Design the black outer layer that a steel fixer's gloved hand holds on a nipper handle, squeezing with up to 500 N in wet, gritty conditions. It goes over a yellow TPE sleeve with a wall of about 1 mm; from that sleeve's open end, the outside measures 11.6 × 9.9 mm at the start, 12.4 × 12.4 mm at 77.5 mm, and ends round and 10 mm wide at 129 mm, and the first 5.5 mm must stay visible as a colour band. The sleeve leans: its centre line starts 2.75 mm to its own lever's side of the plane where the two levers meet, and reaches that plane at the tip. When the tool closes, the sleeve's centre line lies 14 mm from the tool's middle at the front and 17 mm at the tip, and the layer must keep 6 mm clear of that middle and within 27.5 mm of it; 100,000 a year.

The layer must not creep or peel off the sleeve, so I mould it over the sleeve in black TPE, and the two fuse into one piece. It starts 5.5 mm back, with a step of about 0.8 mm and a 0.3 mm rounded lip, leaving the yellow band bare.

Behind the mouth it gains another 0.2 mm or so, which brings the wall to 1 mm on the flats. The widest section is 14.4 × 14.4 mm. The outer side reaches about 24 mm from the tool's middle and the inner side stays more than 7.5 mm clear of it, so both limits hold.

The sides slope 4° each way from the middle, for a two-part mould. The tip is round and carries a nub about 2 mm high, where the gate sits. Feeding on the centre line sends the plastic evenly round the slender core.

CAD program (CadQuery, mm):

```python
"""Grip.

X runs along the handle from the tool's pivot, so the sleeve's open end lies at x = 67.5.
Y is measured from the middle of the closed tool, Z from the plane where the two levers meet.
"""

from math import radians, tan
import cadquery as cq

LENGTH = 225
FRONT_X = -25.4
PLATE = 7
COLLAR_X = 67.5
SHANK_Y, SHANK_WIDTH, SHANK_HEIGHT = 14.2, 10.2, 8.5  # at the collar
CORNER = 1.2
PARTING = PLATE - SHANK_HEIGHT / 2  # level through the head
TIP_X, TIP_Y = 191.5, 17  # centre of the round end, where the handle has reached the middle plane
HANDLE = [  # x, y, width, height, corner radius of the steel under the grip
    (COLLAR_X, SHANK_Y, SHANK_WIDTH, SHANK_HEIGHT, CORNER), (90, 15.1, 10.5, 9.6, 2.5), (115, 15.9, 11, 10.6, 3.4),
    (145, 16.5, 11, 11, 3.8), (169, 16.9, 10.6, 10.6, 3.9), (182.5, TIP_Y, 10, 10, 3.8), (TIP_X, TIP_Y, 8.6, 8.6, 3.4)]
WALL, SWELL = 0.7, 0.3  # the step of each coat, and what the grip gains from COLLAR_X to x = 90
COAT_DRAFT, LIP = 4, 0.3
COLLAR = 5.5  # of the inner coat, left bare
NUB = [(-5, 0, 0), (0, 0, 0), (0, 1.2, 1.2), (-1.6, 2, 3), (-5, 4.6, 0)]  # from the tip: x, distance from the axis, radius


def rounded(plane, corners):
    """A wire on the plane through corners (u, v, radius)."""
    points = [cq.Vector(u, v, 0) for u, v, _ in corners]
    face = cq.Face.makeFromWires(cq.Wire.makePolygon(points, close=True))
    for point, (_, _, radius) in zip(points, corners):
        if radius:
            corner = min(face.Vertices(), key=lambda vertex: (vertex.Center() - point).Length)
            face = face.fillet2D(radius, [corner])
    return face.outerWire().moved(plane.location)


def widest_z(x):
    """Height of the parting along the handle, which leans over to the middle plane."""
    return PARTING * (TIP_X - x) / (TIP_X - COLLAR_X)


def handle(wall, swell=0):
    """The handle with its round end, as the solid shape of a coat that far outside the steel."""
    sections = []
    for x, y, width, height, radius in HANDLE:
        out = wall + swell * (x > COLLAR_X)
        a, b, r = width / 2 + out, height / 2 + out, radius + out
        top = a - b * tan(radians(COAT_DRAFT))
        plane = cq.Plane.named("YZ", (x, y, widest_z(x)))
        sections.append(rounded(
            plane, [(a, 0, r), (top, b, r), (-top, b, r), (-a, 0, r), (-top, -b, r), (top, -b, r)]))

    # the round end turns half of the last section about its middle
    half = rounded(plane, [(0, -b, 0), (0, b, 0), (-top, b, r), (-a, 0, r), (-top, -b, r)])
    end = cq.Workplane(plane).add(half).toPending().revolve(180, (0, 0, 0), (0, 1, 0))
    return cq.Workplane(obj=cq.Solid.makeLoft(sections)).union(end)


def grip_outside():
    tip = cq.Plane.named("XY", (FRONT_X + LENGTH, TIP_Y, 0))
    nub = cq.Workplane(tip).add(rounded(tip, NUB)).toPending().revolve(360, (0, 0, 0), (1, 0, 0))
    collar = cq.Workplane("YZ").rect(100, 100).extrude(COLLAR_X + COLLAR)
    return (
        handle(2 * WALL, SWELL)
        .cut(collar)
        .faces("<X").edges().fillet(LIP)
        .union(nub)
    )


result = grip_outside().cut(handle(WALL))
```
